Design the front half of a robot's lower shell, from knees to floor. Its back half meets it on the plane through the wheel axle. Positions are from the robot's axis; heights from the floor.

What it must clear: a base plate of radius 253 at 56 to 64 high; castors sweeping to radius 243 below that; drive wheels 198 out to each side, up to 211 high; and three sensors that look out under the hem at 15 to 26 high. The van cradle allows 600 mm across.

At 500 high it screws to four M4 standoffs, meeting the skin at 161 and 102 to each side, 65 and 95 ahead. The upper body, 332 × 159 mm at its lower end, with a cleft 37 mm deep in front and behind, tucks inside. At 87 high, two lugs bonded inside the shell, 206 to each side, take M4 screws from brackets on the base plate. Ribs bonded along its seam edges are pinned to those of the back half.

A 102 mm loudspeaker sits behind it, 278 high, and must be heard. People kick it and push with 90 N. It is white and must be repairable. 200 a year.

At 200 a year a shell half a metre high doesn't repay an injection mould. I form it from ABS over a raised tool, drill it in a jig and paint it; scuffs can be filled and repainted.

The hem ends 30 mm above the floor, just over the sensors' view. Above it the skirt swells to about 546 mm to pass the base plate and castors, then draws in to legs 360 mm wide at the knees. The surface leans in from the seam, 2 in 100, so the half comes off its tool.

The wall is 3 mm. Its double curvature stiffens it against kicks, and a cleft up to about 37 mm deep between the legs adds to that. Each ankle carries half of a flat-topped dome.

Knee holes are 5 mm for M4, because formed shells vary in size. For the speaker I drill 89 holes of 4 mm in rings 11 mm apart, 114 mm across, which opens about 11% of that circle.

CAD program (CadQuery, mm):

```python
"""Skirt front."""

import math
import cadquery as cq

FRONT = -1  # the robot faces -y
WALL = 3
HEM_Z = 30
KNEE_Z = 527
SKIRT_ROWS = [
    (5, 228, 228, 228, 2, 0, 0, 0),
    (30, 255, 255, 255, 2, 0, 0, 0),  # hem
    (58, 272, 272, 272, 2, 0, 0, 0),
    (100, 275, 275, 275, 2, 0, 0, 0),
    (134, 263, 271, 263, 2, 0, 0, 0),
    (158, 241, 253, 238, 2, 0, 0, 0),
    (212, 212, 213, 203, 2.05, 0, 0, 0),
    (275, 193, 171, 167, 2.2, 0, 0, 0),  # ankles
    (330, 189, 137, 134, 2.45, 6, 25, 0),
    (357, 187, 122, 121, 2.65, 16, 68, 0),
    (367, 185, 118, 118, 2.7, 22, 85, 0),
    (373, 183, 116, 116, 2.7, 24, 85, 0),  # the crease across the shins
    (378, 185, 119, 119, 2.7, 24, 85, 0),
    (384, 185, 119, 119, 2.7, 26, 84, 0),
    (410, 185, 116, 116, 2.75, 36, 63, 0),
    (455, 183, 111, 111, 2.8, 46, 27, 0),
    (490, 180, 107, 107, 2.8, 48, 0, 0),
    (510, 180, 107, 107, 2.8, 48, 0, 0),  # cuff at the knees
    (521, 178, 104, 104, 2.8, 48, 0, 0),
    (527, 172, 98, 98, 2.8, 48, 0, 0),
    (533, 167, 93, 93, 2.8, 48, 0, 0),
    (545, 165, 91, 91, 2.8, 48, 0, 0)]
CLEFT_WIDTH, CLEFT_ROUND = 36, 14
DRAFT = 0.02  # the halves lean in from their seam
PANELS, STEPS = 6, 3  # curves across a half shell; sections from one row to the next


def blended(rows, s):
    """The sizes at s (0 to the last row's number), on a cubic curve that rounds off the rows' corners and ends on the first and last."""
    rows = [[2 * a - b for a, b in zip(*rows[:2])], *rows, [2 * a - b for a, b in zip(rows[-1], rows[-2])]]
    k = min(max(int(s), 0), len(rows) - 4)
    t = s - k
    weights = ((1 - t) ** 3, 3 * t**3 - 6 * t**2 + 4, -3 * t**3 + 3 * t**2 + 3 * t + 1, t**3)
    return [sum(w * v for w, v in zip(weights, column)) / 6 for column in zip(*rows[k:k + 4])]


def outline(row, angle):
    """A point of a row's section; the angle (radians) runs from +x toward +y."""
    c, s = math.cos(angle), math.sin(angle)
    z, half, front, back, n, cleft, vee, bow = row
    full = (abs(c) ** n + abs(s) ** n) ** (-1 / n)
    across = full * c
    slope = (math.hypot(across, 0.1) - 0.1) / 0.76  # the V is round at its point and level over the outer sixth
    depth = (back if s > 0 else front) - cleft * math.exp((CLEFT_ROUND - math.hypot(half * across, CLEFT_ROUND)) / CLEFT_WIDTH)
    return cq.Vector(
        (half - DRAFT * depth * full * abs(s)) * across,
        depth * full * s,
        z + vee * slope / (1 + slope**12) ** (1 / 12) + bow * abs(across) ** 2.5)


def skin(rows, s, angle, depth=0):
    """The point so deep under the skin, and the skin's outward normal there."""
    row, step = blended(rows, s), 0.001
    along = outline(blended(rows, s + step), angle) - outline(blended(rows, s - step), angle)
    normal = (outline(row, angle + step) - outline(row, angle - step)).cross(along).normalized()
    return outline(row, angle) - normal * depth, normal


def skin_at(rows, z, degrees):
    """The plane that touches the skin at a height and a bearing, with its z pointing outward and its x level."""
    low, high, angle = 0, len(rows) - 1, math.radians(degrees)
    for _ in range(24):
        s = (low + high) / 2
        low, high = (s, high) if outline(blended(rows, s), angle).z < z else (low, s)
    point, normal = skin(rows, s, angle)
    return cq.Plane(point, cq.Vector(0, 0, 1).cross(normal), normal)


def sections(rows, angles, depth, steps=STEPS):
    """Points of all sections so deep under the skin. The first and the last are flat, so that they can be closed."""
    lines = [[skin(rows, k / steps, a, depth)[0] for a in angles] for k in range(steps * (len(rows) - 1) + 1)]
    for k in (0, -1):
        level = lines[k][1].z
        lines[k] = [cq.Vector(p.x, p.y, level) for p in lines[k]]
    return lines


def ribs(rows, side, depth):
    """The curves of each section of a half shell, from the left seam to the right."""
    count, out = 6 * PANELS, []
    angles = [side * (t + 0.3 * math.sin(2 * t)) for t in (math.pi * k / count for k in range(-1, count + 2))]
    for line in sections(rows, angles, depth):
        ways = [(b - a) * 0.5 for a, b in zip(line, line[2:])]
        points = [cq.Vector(p.x, p.y if 0 < k < count else 0, p.z) for k, p in enumerate(line[1:-1])]
        out.append([
            cq.Edge.makeSpline(points[k:k + 7], tangents=[ways[k], ways[k + 6]], parameters=list(range(7)), scale=False)
            for k in range(0, count, 6)])
    return out


def half_shell(rows, side):
    wires = [
        cq.Wire.assembleEdges([
            *a,
            cq.Edge.makeLine(a[-1].endPoint(), b[-1].endPoint()),
            *b[::-1],
            cq.Edge.makeLine(b[0].startPoint(), a[0].startPoint())])
        for a, b in zip(ribs(rows, side, 0), ribs(rows, side, WALL))]
    return cq.Workplane(obj=cq.Solid.makeLoft(wires))


def half_room(rows, side, depth):
    wires = [
        cq.Wire.assembleEdges([*a, cq.Edge.makeLine(a[-1].endPoint(), a[0].startPoint())])
        for a in ribs(rows, side, depth)]
    return cq.Workplane(obj=cq.Solid.makeLoft(wires))


def bore(plane, d, depth=12, proud=6, points=((0, 0),)):
    """The room of holes along a plane's normal."""
    return cq.Workplane(plane).workplane(offset=-depth).pushPoints(list(points)).circle(d / 2).extrude(depth + proud)


SEAM = 0.1  # formed shells come in halves, each trimmed so far short of the middle
SHELL_HOLE = 5  # for M4, with room for the shells' scatter
GRILLE_Z, GRILLE_PITCH, GRILLE_HOLE, GRILLE_RINGS = 278, 11, 4, (1, 6, 12, 18, 24, 28)
GRILLE = skin_at(SKIRT_ROWS, GRILLE_Z, -90)
GRILLE_HOLES = [
    (-k * GRILLE_PITCH * math.sin(2 * math.pi * i / count), k * GRILLE_PITCH * math.cos(2 * math.pi * i / count))
    for k, count in enumerate(GRILLE_RINGS) for i in range(count)]
ANKLE_Z, ANKLE_R, ANKLE_PROUD, ANKLE_FLAT, ANKLE_TILT = 252, 42, 24, 5, 18  # a dome with a flat top that looks a little up
ANKLE_DRAFT = 3  # the top falls away from the seam
KNEE_SCREW_Z, KNEE_BEARINGS = 500, (34, 58, 122, 146)
KNEE_SEATS = [skin_at(SKIRT_ROWS, KNEE_SCREW_Z, FRONT * bearing) for bearing in KNEE_BEARINGS]


def ankles(side, depth):
    """The halves of both ankle bosses on one side of the seam."""
    x = skin_at(SKIRT_ROWS, ANKLE_Z, 0).origin.x + ANKLE_PROUD - ANKLE_R
    draft, tilt = math.radians(ANKLE_DRAFT), math.radians(ANKLE_TILT)
    top = cq.Plane(
        (x, 0, ANKLE_Z),
        normal=(math.cos(draft) * math.cos(tilt), side * math.sin(draft), math.cos(draft) * math.sin(tilt)))
    cap = cq.Workplane(top).workplane(offset=ANKLE_R - ANKLE_FLAT - depth).rect(2 * ANKLE_R, 2 * ANKLE_R).extrude(ANKLE_R)
    boss = (
        cq.Workplane(cq.Plane((x, 0, ANKLE_Z), (-1, 0, 0), (0, side, 0)))
        .sphere(ANKLE_R - depth, angle1=0, angle2=90)
        .cut(cap)
    )
    return boss.union(boss.mirror("YZ"))


def half_space(side, z0, z1):
    """What is kept of a formed half shell between two heights."""
    return (
        cq.Workplane("XY", origin=(0, side * (SEAM + 300) / 2, z0))
        .rect(600, 300 - SEAM)
        .extrude(z1 - z0)
    )


def skirt_half(side):
    bosses = ankles(side, 0).cut(half_room(SKIRT_ROWS, side, WALL / 2))
    skirt = (
        half_shell(SKIRT_ROWS, side)
        .union(bosses)
        .cut(ankles(side, WALL))
        .intersect(half_space(side, HEM_Z, KNEE_Z))
    )
    for seat in KNEE_SEATS:
        skirt = skirt.cut(bore(seat, SHELL_HOLE))
    return skirt


half = skirt_half(FRONT)
result = half.cut(bore(GRILLE, GRILLE_HOLE, 15, 10, GRILLE_HOLES))
```
